- Two such rods carry the 17 fixed vanes of a variable air capacitor and bring current to them.
- Frame: two plastic cheeks, 10 mm thick, with their inner faces 194 mm apart. Cheeks and vanes are bored to suit the rod. The vanes are 1 mm brass, soldered on; on one rod so is the lug of a coil.
- Screws with washers hold the rod's ends outside the cheeks, and on one rod a copper strap is clamped there too. These joints must stay tight although plastic creeps.
- Rotor vanes sweep a 45 mm radius about an axis 54.6 mm from the rod's. At 6.4 kV peak, keep at least 4 mm of air.
- Current: up to 23 A at 13.56 MHz.
- 120 a year.

The high-voltage gap limits the diameter. An 8 mm rod leaves 54.6 - 45 - 4 = 5.6 mm to the rotor, above the 4 mm needed.

The middle is 194 mm long, and its shoulders set the cheeks' spacing. The ends step down to 6 mm and pass through the cheeks, with an M4 thread 11 mm deep in each.

Each end stands 0.1 mm proud of its cheek. The screw therefore clamps washer and strap against brass, not plastic. If the end stopped short, the cheek would carry the clamping force, creep, and let the strap's contact loosen and heat up.

Brass C360 turns cleanly and takes solder. At this frequency the current keeps to a skin of roughly 0.02 mm, so the rod is silvered, and a solid copper core would gain little.

The part in FreeCAD (millimetres):

```python
"""Stator rod."""

import math
import FreeCAD as App
import Part
from FreeCAD import Vector

SIDES = (-1, 1)
PITCH = {3: 0.5, 4: 0.7, 5: 0.8, 6: 1, 8: 1.25, 10: 1.5}  # ISO metric coarse
CHEEK_T = 10
CHEEK_GAP = 194
STATOR_ROD = 8
STATOR_END = 6
STATOR_PROUD = 0.1
STATOR_REACH = CHEEK_GAP / 2 + CHEEK_T + STATOR_PROUD
STATOR_THREAD = 11


def boss(d, z0, z1):
    return Part.makeCylinder(d / 2, abs(z1 - z0), Vector(0, 0, min(z0, z1)))


def tapped(shape, d, mouth, end):
    """Blind threads from mouth to end, drilled three pitches deeper."""
    shape = shape.cut(boss(d, mouth, end))
    drill_end = end + math.copysign(3 * PITCH[d], end - mouth)
    return shape.cut(boss(round(d - PITCH[d], 1), mouth, drill_end))


rod = boss(STATOR_ROD, -CHEEK_GAP / 2, CHEEK_GAP / 2)
rod = rod.fuse(boss(STATOR_END, -STATOR_REACH, STATOR_REACH)).removeSplitter()
for s in SIDES:
    rod = tapped(rod, 4, s * STATOR_REACH, s * (STATOR_REACH - STATOR_THREAD))

result = rod.removeSplitter()
Part.show(result)
```
